This part carries a breaker's fixed silver tip and leads the arc away from it. Datum: centre of the tip's underside; x forward, y up, z sideways.

- Tip: 4.5 mm square, pressed down with 6 N, 30 A continuous.
- Coil lead: 2.5 mm wire, to be welded to a face at x −0.5, at z −4.6, between y −8.3 and −12.8.
- Case: seats in both side walls, open from y −15.6 to −9.4, with their front at x −0.4. Walls are at z ±7.5, and the seats' ribs stand 1.2 mm out from them.
- Arc plates: the foremost has its front at x −2.55 and spans y −22 to −7. The plates stand 0.85 mm apart, and the gap to your part should match.
- Above y −6.5, ceramic plates stand at z ±3.6. A steel yoke begins at x 3.1.

The arc must find an unbroken path from tip to plates. 300,000 a year.

One strip of copper can be contact carrier, conductor and arc horn, so the arc has no joint to cross. I stamp and bend it from 1.2 mm sheet, 5 mm wide. Its 6 mm² carry 30 A at 5 A/mm² and pass between the ceramic plates.

The shelf under the tip is flat from x −2.3 to 2.6. Behind it the strip turns down, then steps forward and runs beside the foremost arc plate as far as y −22. Its rear face is at x −1.7, which gives the 0.85 mm gap. All bends have an inside radius of one thickness.

Between y −15.5 and −9.5 the strip widens to 14.6 mm. These lugs sit in the case, and one of them also gives the coil lead its welding face.

The contact force bends the shelf by 6 x 4.1 = 25 N·mm. On 1.2 mm³ that is 21 MPa, low even for soft copper.

The part in build123d (millimetres):

```python
"""Fixed contact. The brief's datum, the centre of the tip's underside, is at X 24.6, Y 0, Z 0 here; the axes point the same way."""

from build123d import *

PITCH = 17.8
WALL = 1.4
PLAY = 0.1
SIDE = PITCH / 2
ROOM = SIDE - WALL
STRAP_X = 23.5
STRAP_T = 1.2
BEND_R = 1.2
STRAP_FACE = STRAP_X + STRAP_T / 2
LUG_W = 2 * (ROOM - 2 * PLAY)
HORN = [(STRAP_X, -22), (STRAP_X, -7.2), (20.5, -4.5), (20.5, -0.6), (27.2, -0.6)]
HORN_W, HORN_LUGS = 5, (-15.5, -9.5)


def block(x0, x1, y0, y1, z0, z1, mode=Mode.ADD):
    low = Vector(min(x0, x1), min(y0, y1), min(z0, z1))
    add(Solid.make_box(abs(x1 - x0), abs(y1 - y0), abs(z1 - z0), Plane(low)), mode=mode)


def strip(path, thickness, width, radius=BEND_R):
    """A strip bent along its centre line."""
    with BuildSketch() as edge:
        with BuildLine():
            FilletPolyline(path, radius=radius + thickness / 2)
        trace(line_width=thickness)
    extrude(edge.sketch, width / 2, both=True)


with BuildPart() as contact:
    strip(HORN, STRAP_T, HORN_W)
    block(STRAP_FACE - STRAP_T, STRAP_FACE, *HORN_LUGS, -LUG_W / 2, LUG_W / 2)

result = contact.part
```
